Housing for an operator's panel that swivels on a post; it's open at the back, where a flat lid closes it. Positions count from the middle of the face, to the right and up.

1. Turn counter: bezel 108 x 55 mm at (-41, 69), with four M3 screws at ±47, ±20 round its middle. Its window and keys must be reached from behind.
2. Drive keypad: 76 x 128 mm at (-41, -38), with two M4 screws 50 mm above and below its middle, and a plug behind it.
3. Three 22 mm switches at x = 72, 50 mm apart about the middle, up to 40 mm across in front and 45 mm deep.
4. A 40 mm hollow spigot leads down through the bottom wall, midway across and 80 mm behind the face; a floor plate of 200 x 140 mm is fixed in round it.
5. A circuit board lies on the lid. The lid's four M4 screws go into two steel bars, separate pieces that are welded inside the top and bottom walls at the back.
6. Hands strike the stop switch; indoors, 40 a year.

The devices set the face. Keypad and bezel reach 95 mm to the left and 102 mm down, and the switches 92 mm to the right. A face of 215 x 220 mm takes them all with at least 8 mm at the edges. The shell is 158.5 mm deep, so the spigot stands near the middle of its depth and the pod balances on the post. That also keeps the switches' contacts well clear of the board on the lid.

It's 1.5 mm DC01 sheet, laser-cut and folded on four sides. The corners are welded and ground, so the box resists a blow on the stop switch and has no open seams. At 40 a year this needs no mould.

The counter's opening is 84 x 44 mm, smaller than its bezel, which hides the edge. The keypad needs only 30 x 30 mm for its plug. Switch holes are 22.5 mm, and the spigot's is 40.2 mm. Powder coating follows the welding.

The part in CadQuery (millimetres):

```python
"""Pod shell."""

import cadquery as cq

DEVICE_HOLE = 22.5  # IEC 60947-5-1, 22 mm devices
POD_W, POD_H, POD_D, POD_T = 215, 220, 160, 1.5
POST_BORE = 40
COUNTER_AT = (-41, 69)
COUNTER_W = 108
COUNTER_H = 55
COUNTER_SCREWS = [(s * 47, t * 20) for s in (-1, 1) for t in (-1, 1)]
KEYPAD_AT = (-41, -38)
KEYPAD_SCREWS = [(0, -50), (0, 50)]
BUTTON_U, BUTTON_PITCH = 72, 50


CLEARANCE = {3: 3.4, 4: 4.5, 5: 5.5, 6: 6.6, 8: 9, 10: 11, 12: 13.5, 16: 17.5}


def drill(origin, points, d, depth):
    return cq.Workplane("XY", origin=origin).pushPoints(points).circle(d / 2).extrude(-depth)


def rounded(w, h, r, origin, depth):
    outline = cq.Sketch().rect(w, h).vertices().fillet(r)
    return cq.Workplane("XY", origin=origin).placeSketch(outline).extrude(-depth)


def tray(w, h, depth, t):
    """A sheet whose outer face lies at z = 0, four edges folded down on a radius of one thickness."""
    bend, seam = 2 * t, t + 0.2
    body = cq.Workplane("XY")
    for plane, across, along in (("XZ", w, h), ("YZ", h, w)):
        side = across / 2
        fold = (
            cq.Workplane(plane)
            .moveTo(-side, -depth)
            .lineTo(-side, -bend)
            .tangentArcPoint((bend, bend))
            .lineTo(side - bend, 0)
            .tangentArcPoint((bend, -bend))
            .lineTo(side, -depth)
            .lineTo(side - t, -depth)
            .lineTo(side - t, -bend)
            .tangentArcPoint((-t, t))
            .lineTo(bend - side, -t)
            .tangentArcPoint((-t, -t))
            .lineTo(t - side, -depth)
            .close()
            .extrude(along / 2 - bend, both=True)
        )
        flanges = (
            cq.Workplane(plane)
            .pushPoints([(s * (across - t) / 2, -(depth + bend) / 2) for s in (-1, 1)])
            .rect(t, depth - bend)
            .extrude(along / 2 - seam, both=True)
        )
        folded = fold.union(flanges)
        body = folded if plane == "XZ" else body.union(folded)
    return body


post_bore = (
    cq.Workplane("XZ", origin=(0, -POD_H / 2, -POD_D / 2))
    .circle((POST_BORE + 0.2) / 2)
    .extrude(-POD_T)
)

shell = (
    tray(POD_W, POD_H, POD_D - POD_T, POD_T)
    .cut(rounded(COUNTER_W - 24, COUNTER_H - 11, 2, (*COUNTER_AT, 0), POD_T))
    .cut(drill((*COUNTER_AT, 0), COUNTER_SCREWS, CLEARANCE[3], POD_T))
    .cut(rounded(30, 30, 2, (*KEYPAD_AT, 0), POD_T))
    .cut(drill((*KEYPAD_AT, 0), KEYPAD_SCREWS, CLEARANCE[4], POD_T))
    .cut(drill((0, 0, 0), [(BUTTON_U, k * BUTTON_PITCH) for k in (-1, 0, 1)], DEVICE_HOLE, POD_T))
    .cut(post_bore)
)

result = shell
```
